- Fixes a landing leg under the flat body of a 30 kg spraying drone.
- Datum: where the leg's axis meets the body's underside. The axis leans 11° outward from the vertical.
- Above: the body's plate, with four M4 screws square to it, 11 mm from the datum at 90° steps, one of them straight outward. They reach 8.5 mm below the plate.
- Below: leg tube, 20 mm outside, 1 mm wall. Its top end lies 22 mm down the axis; a 3.4 mm cross hole for an M3 bolt lies at 44 mm, in the plane of the lean.
- Heavy landing: 221 N upward at the foot, 99 mm outboard of the datum.
- A bent leg is changed in the yard.
- Spray, mud. 800 a year.

The landing brings 221 N x 99 mm = 22 N m. The head pivots on its outer edge, 16 mm from the axis, so 221 N x 83 mm is left for the screws. The farthest one takes about 390 N, which an M4 thread in 6061-T6 holds easily. The threads are 9.5 mm deep, a little more than the screws reach.

The socket is turned, and its top is then milled off at 11°, so one straight piece gives the lean. The screw holes are tapped square to that slanted face. A 32 mm head leaves 3 mm of metal at the mouth on both sides of each thread, between the rim and a 12 mm centre hole.

Below the head it tapers to a 24 mm barrel. A bore of 20.1 mm takes 40 mm of the tube, twice its diameter, so the moment passes by contact and the M3 cross bolt only keeps the leg from pulling out. Taking out that bolt frees the leg from the socket.

The model, in CadQuery:

```python
"""Leg socket."""

import cadquery as cq

METRIC = {2.5: (0.45, 2.05, 2.9), 3: (0.5, 2.5, 3.4), 4: (0.7, 3.3, 4.5), 5: (0.8, 4.2, 5.5), 6: (1, 5, 6.6)}
BOND = 0.1  # play of a bonded, clamped or screwed tube seat
SOCKET_THREAD = (9.5, 12)
GEAR_D = 20
SPLAY = 11
SOCKET_D, SOCKET_L, SOCKET_HEAD_D, SOCKET_HEAD, SOCKET_SEAT, SOCKET_BOLT_Z, SOCKET_SCREW_R = 24, 62, 32, 17, -22, -44, 11


def revolved(points):
    """The solid revolved about Z, from (radius, z) corners."""
    return cq.Workplane("XZ").polyline(points).close().revolve(360, (0, 0, 0), (0, 1, 0))


def tapped(m, depth, drill_depth):
    """A blind thread from z = 0 downward."""
    core = METRIC[m][1] / 2
    return revolved([(0, 0), (m / 2, 0), (m / 2, -depth), (core, -depth), (core, -drill_depth), (0, -drill_depth - 0.6 * core)])


LEG_SEAT_R = (GEAR_D + BOND) / 2
LEG_SOCKET = [(6, 4), (SOCKET_HEAD_D / 2, 4), (SOCKET_HEAD_D / 2, -SOCKET_HEAD), (SOCKET_D / 2, -SOCKET_HEAD - 4), (SOCKET_D / 2, 0.5 - SOCKET_L), (SOCKET_D / 2 - 0.5, -SOCKET_L),
              (LEG_SEAT_R + 0.4, -SOCKET_L), (LEG_SEAT_R, 0.4 - SOCKET_L), (LEG_SEAT_R, SOCKET_SEAT), (6, SOCKET_SEAT)]

# The mounting face, tilted by the splay of the leg
top = cq.Plane(cq.Location((0, 0, 0), (0, 1, 0), SPLAY))
above = cq.Workplane(top).rect(2 * SOCKET_HEAD_D, 2 * SOCKET_HEAD_D).extrude(SOCKET_HEAD_D)

thread = tapped(4, *SOCKET_THREAD).val()
threads = (
    cq.Workplane(top)
    .polarArray(SOCKET_SCREW_R, 0, 360, 4)
    .eachpoint(lambda loc: thread.moved(loc), useLocalCoordinates=True)
)

bolt = (
    cq.Workplane("YZ", origin=(0, 0, SOCKET_BOLT_Z))
    .circle(METRIC[3][2] / 2)
    .extrude(SOCKET_HEAD_D / 2, both=True)
)

result = revolved(LEG_SOCKET).cut(above).cut(threads).cut(bolt)
```
